This cover closes the front, sides and top of a robot's tower, 200 a year, indoors, and comes off forward for repairs. Behind it a back plate has side flanges 392 mm apart over their outer faces, closing 3° a side toward the front, with M4 nuts 19 mm from the back at heights of 335, 660 and 990 mm; the cover starts at 298 mm, and its top slopes up 15° from a front edge 175 mm ahead of the back and 1,003.5 mm high. In front it clears a 233 × 152 mm display at 877 mm, a 120 × 10 mm camera that is tipped 35° down and crosses the wall at 990 to 995 mm, the 36 × 20 mm lenses of two lamps glued behind the wall at ±101 and 550 mm, and 16 mm sensors at 513 and 535 mm; on top, a like display 95 mm up the slope, a 48 × 56 mm scanner at (152, 128) and nuts of up to 30 mm at (−147, 146), (−147, 58) and (152, 38); at each side, a 19 mm switch 75 mm from the back at 935 mm, the left one flatted to 16 mm, and an air inlet 62 mm from the back at 445 mm.

A large, smooth cover at 200 a year suits vacuum-formed ABS, here with a 3 mm wall. It is formed from the back forward, so the flanges' 3° becomes its draft: 398 mm wide at the back and 380 mm in front. The outer edges are rounded to 12 mm, which helps the sheet to flow and is kind to people. Back and underside are trimmed open.

Six 4.5 mm holes in the sides meet the flanges' nuts, so the shell draws off forward once the screws are out.

The openings are routed after forming. Those for the displays leave 1 mm all round; the upper one runs out through the rear edge. Three 34 mm holes on the slope clear the nuts by at least 2 mm all round.

For air, each side has four 25 mm holes in a column instead of one large opening, which leaves bridges in the wall. The key switch gets a hole with two flats that stops it turning.

The part in CadQuery (millimetres):

```python
"""Tower shell. The front is -y and left is -x; the back lies at y = -325, and z is the height above the floor."""

import math
import cadquery as cq

WALL = 3
TOWER_FRONT, TOWER_BACK, TOWER_Z, TOWER_HALF, TOWER_DRAFT, TOWER_R = -500, -325, 298, 199, 3, 12
HEAD_Z = 1003.5
HEAD_SLOPE = 15
HEAD_SPAN = (-4, 178)
SCREEN, SCREEN_RIM, SCREEN_V, DISPLAY_Z = (217, 136), 8, 95, 877  # 10.1 inch
HEAD_CAMERA = (120, 10, 10)
CAMERA_Z = 990
STOP_AT, READER_AT, SCANNER_AT, START_AT, SCANNER = (-147, 146), (-147, 58), (152, 128), (152, 38), (42, 50)
START_HOLE = 19.25
NUT_ROOM = 34
LOCK_D, LOCK_FLATS = 19, 16  # double-D barrel of a key lock
LAMP_X, LAMP_Z, LAMP_WINDOW = 101, 550, (36, 20)
SONAR_Z, SONAR_D = (513, 535), 16
VENT_AT = (62, 445)
VENT_HOLES = (-48, -16, 16, 48)
VENT_D = 25
KEY_AT = (75, 935)
CLEAR = {3: 3.4, 4: 4.5, 5: 5.5, 6: 6.6, 8: 9}
BOTH = (-1, 1)

SLOPE = math.radians(HEAD_SLOPE)
HEAD = cq.Plane(origin=(0, TOWER_FRONT, HEAD_Z), xDir=(1, 0, 0), normal=(0, -math.sin(SLOPE), math.cos(SLOPE)))


def on_side(s, back, z):
    """A workplane on the drafted left (-1) or right (1) wall of the tower, so far from its back."""
    lean = math.radians(TOWER_DRAFT)
    return cq.Workplane(
        cq.Plane(
            origin=(s * (TOWER_HALF - back * math.tan(lean)), TOWER_BACK - back, z),
            xDir=(math.sin(lean), s * math.cos(lean), 0),
            normal=(s * math.cos(lean), -math.sin(lean), 0),
        )
    )


def window(u, v, wide, high, r):
    """A rectangle about (u, v) with corner radius r."""
    return cq.Sketch().rect(wide, high).vertices().fillet(r).moved(cq.Location((u, v, 0)))


def tower_half(y, inset=0):
    return TOWER_HALF - inset - (TOWER_BACK - y) * math.tan(math.radians(TOWER_DRAFT))


def tower_body(low, inset=0, past=0):
    """Formed from the back forward, which leaves its sides 3 degrees of draft."""
    front, rear = TOWER_FRONT + inset, TOWER_BACK + past
    above = cq.Workplane(HEAD).workplane(offset=-inset).rect(1000, 1000).extrude(300)
    return (
        cq.Workplane("XY", origin=(0, 0, low))
        .polyline([
            (tower_half(front, inset), front),
            (tower_half(rear, inset), rear),
            (-tower_half(rear, inset), rear),
            (-tower_half(front, inset), front),
        ])
        .close()
        .extrude(HEAD_Z + 100 - low)
        .cut(above)
        .edges()
        .filter(lambda e: e.Center().y < TOWER_BACK - 1 and e.Center().z > low + 1)
        .fillet(TOWER_R - inset)
    )


part = tower_body(TOWER_Z).cut(tower_body(TOWER_Z - 10, WALL, 1))

# Face display, head camera and the two lamps, in (x, z)
front = cq.Workplane("XZ", origin=(0, TOWER_FRONT, 0))
front_windows = [
    window(0, DISPLAY_Z, SCREEN[0] + 2 * SCREEN_RIM + 2, SCREEN[1] + 2 * SCREEN_RIM + 2, 4),
    window(0, CAMERA_Z + 1, HEAD_CAMERA[0] + 4, HEAD_CAMERA[1] + 2, 4),
    *(window(s * LAMP_X, LAMP_Z, *LAMP_WINDOW, 6) for s in BOTH),
]
part = part.cut(front.placeSketch(*front_windows).extrude(WALL + 2, both=True))
part = part.cut(front.pushPoints([(0, z) for z in SONAR_Z]).circle((SONAR_D + 1) / 2).extrude(WALL + 2, both=True))

# Touchscreen and code scanner, on the slope
top = cq.Workplane(HEAD)
screen_low, screen_high = SCREEN_V - SCREEN[1] / 2 - SCREEN_RIM - 1, HEAD_SPAN[1] + 20
top_windows = [
    window(0, (screen_low + screen_high) / 2, SCREEN[0] + 2 * SCREEN_RIM + 2, screen_high - screen_low, 4),
    window(*SCANNER_AT, SCANNER[0] + 8, SCANNER[1] + 8, 4),
]
part = part.cut(top.placeSketch(*top_windows).extrude(WALL + 1, both=True))
part = part.cut(top.pushPoints([STOP_AT, READER_AT, START_AT]).circle(NUT_ROOM / 2).extrude(WALL + 1, both=True))

for s in BOTH:
    for z in (335, 660, 990):
        part = part.cut(on_side(s, 19, z).circle(CLEAR[4] / 2).extrude(WALL + 1, both=True))
    for z in VENT_HOLES:
        part = part.cut(on_side(s, VENT_AT[0], VENT_AT[1] + z).circle(VENT_D / 2).extrude(WALL + 1, both=True))

lock_hole = (
    cq.Sketch()
    .circle(START_HOLE / 2)
    .rect(LOCK_FLATS + START_HOLE - LOCK_D, 2 * LOCK_D, mode="i")
)
part = part.cut(on_side(-1, *KEY_AT).placeSketch(lock_hole).extrude(WALL + 1, both=True))
part = part.cut(on_side(1, *KEY_AT).circle(START_HOLE / 2).extrude(WALL + 1, both=True))

result = part
```
